Users bolt their tools to the last piece of a robot arm, which passes the load on to a force sensor; it must follow ISO 9409-1-50-4-M6, with a 63 mm outside, a 31.5 mm recess, four M6 threads at 45° on a 50 mm circle and a 6 mm pin hole at 90° on that circle. The sensor's face lies 10.1 mm behind the tool face and has a 10 mm bore in its middle, three M3 screws at 30°, 150° and 270° on a 38 mm circle, and on the same circle at 300° a 3 mm dowel that has 0.02 mm of play in the sensor's round hole and reaches 4 mm into this piece, while a fixed housing stands 1 mm behind it and must not be touched. All angles run anticlockwise as seen from the sensor. Tools load it with up to 100 N and 10 N m and are changed often, small accessories need two M4 threads in the rim, and 4,000 are made a year.

Only 10.1 mm lie between tool and sensor, so the M6 threads can be just 7.5 mm deep in holes of 9 mm. They must survive many tool changes, and so I choose 7075-T6, whose yield is well above that of 6061. The plate is turned from bar, its patterns are drilled on the mill, and it is anodised. The M6 holes leave just 1.1 mm behind them, and the 1.5 mm point of a common 5 mm drill would break through, so an end mill finishes them with a flat bottom.

The recess is 6 mm deep and leaves 4.1 mm behind it. Each M6 thread has an 8 mm countersink, so a screw starts easily and raises no burr on the face.

On the back a low boss, 9.96 mm across and 2 mm high, centres the plate in the sensor. The dowel fixes the angle, in a hole reamed for a press fit. It has less play in the sensor than the boss, 0.02 mm against 0.04 mm, so its distance from the middle may differ between the two parts by 0.03 mm at most. The M3 threads stay blind and lie outside the recess.

The two M4 accessory threads sit 8° either side of the 0° line, in the solid rim.

CAD program (FreeCAD, mm):

```python
"""Tool plate. Its origin lies on the arm's axis 5, 92.1 mm above the tool face, which looks down; the sensor's face is at z = -82."""

from math import cos, radians, sin
import FreeCAD as App
import Part
from FreeCAD import Vector

TOOL_LENGTH = 92.1  # axis 5 to the tool face
PITCH = {2: 0.4, 2.5: 0.45, 3: 0.5, 4: 0.7, 6: 1}
POINT = 0.3  # length of a drill's point, in diameters
KEY_L = {3: 8, 4: 10}  # length of a dowel, by its diameter
KEY_ROOM = 0.7
FIT = 0.04
PIN_PRESS = 0.03
LEAD = 0.4  # lead-in chamfer
PILOT_H = 2
TOOL_D, TOOL_PCD, TOOL_RECESS, TOOL_RECESS_DEPTH, TOOL_PIN = 63, 50, 31.5, 6, 6
TOOL_SPLIT, TOOL_GAP = -81, 1
TOOL_THREAD = (7.5, 9)
SENSOR_BORE = 10
TOOL_MOUTH = 8  # countersinks of the four threads
PLUG_Z, PLUG_ANGLE, PLUG_DEPTH = -87.5, 8, 6  # set screws plug two accessory threads in the plate's rim
SENSOR_Z = -72
SENSOR_H = 10
SENSOR_R = 19
SENSOR_THREAD = (6, 7.5)
SENSOR_DOWN = (30, 150, 270)
SENSOR_PIN, SENSOR_PIN_UP, SENSOR_PIN_DOWN = 3, 240, 300  # dowels clock the sensor to the housing behind it and to this plate
FLIP = App.Rotation(Vector(1, 0, 0), 180)


def turned(section):
    """A half section of (radius, height) points, revolved about z."""
    points = [Vector(r, 0, z) for r, z in section]
    half = Part.Face(Part.makePolygon(points + points[:1]))
    return half.revolve(Vector(0, 0, 0), Vector(0, 0, 1), 360)


def sleeve(outside, inside):
    """A turned piece from its outer and inner line, both running upward."""
    return turned(outside + inside[::-1])


def polar(r, angle, z=0):
    return Vector(r * cos(radians(angle)), r * sin(radians(angle)), z)


def spread(count, start=0):
    return [start + 360 * k / count for k in range(count)]


def radial(r, angle, z):
    """A place on a round face, with its z pointing outward."""
    turn = App.Rotation(Vector(0, 0, 1), angle) * App.Rotation(Vector(0, 1, 0), 90)
    return App.Placement(polar(r, angle, z), turn)


def tapped(d, thread, drilled):
    """A blind tapped hole that goes down from the origin."""
    core = d - PITCH[d]
    return turned([(0, 1), (d / 2, 1), (d / 2, -thread), (core / 2, -thread), (core / 2, -drilled), (0, -drilled - POINT * core)])


def blind_hole(d, depth):
    """A drilled hole that goes up from the origin."""
    return turned([(0, -1), (d / 2, -1), (d / 2, depth), (0, depth + POINT * d)])


SENSOR_FOOT = SENSOR_Z - SENSOR_H
SENSOR_PIN_DEPTH = KEY_L[SENSOR_PIN] / 2 + KEY_ROOM
SENSOR_PINS = (polar(SENSOR_R, SENSOR_PIN_DOWN, SENSOR_FOOT), polar(SENSOR_R, SENSOR_PIN_UP, SENSOR_Z))


def tool_plate_lines():
    r, face, back, recess = TOOL_D / 2, -TOOL_LENGTH, TOOL_SPLIT - TOOL_GAP, TOOL_RECESS / 2
    pilot, top = (SENSOR_BORE - FIT) / 2, back + PILOT_H
    return ([(0, face + TOOL_RECESS_DEPTH), (recess, face + TOOL_RECESS_DEPTH), (recess, face + 0.8), (recess + 0.8, face), (r - 1, face), (r, face + 1), (r, back - 0.3), (r - 0.3, back)],
            [(0, top), (pilot - LEAD, top), (pilot, top - LEAD), (pilot, back)])


def tool_screw_spots(z=0):
    return [polar(TOOL_PCD / 2, a, z) for a in spread(4, 45)]


plate = sleeve(*tool_plate_lines())
for spot in tool_screw_spots(-TOOL_LENGTH):
    for d, depth in zip((6, 6 - PITCH[6]), TOOL_THREAD):
        plate = plate.cut(Part.makeCylinder(d / 2, depth, spot))
    plate = plate.cut(Part.makeCone(TOOL_MOUTH / 2, 0, TOOL_MOUTH / 2, spot))
pin_hole = blind_hole(SENSOR_PIN - PIN_PRESS, SENSOR_PIN_DEPTH)
plate = plate.cut(pin_hole.transformed(App.Placement(SENSOR_PINS[0], FLIP).toMatrix()))
plate = plate.cut(blind_hole(TOOL_PIN, TOOL_RECESS_DEPTH).translated(Vector(0, TOOL_PCD / 2, -TOOL_LENGTH)))
for a in SENSOR_DOWN:
    plate = plate.cut(tapped(3, *SENSOR_THREAD).translated(polar(SENSOR_R, a, SENSOR_FOOT)))
for a in (-PLUG_ANGLE, PLUG_ANGLE):
    plug_hole = tapped(4, PLUG_DEPTH, PLUG_DEPTH + 2)
    plate = plate.cut(plug_hole.transformed(radial(TOOL_D / 2, a, PLUG_Z).toMatrix()))

result = plate
Part.show(result)
```
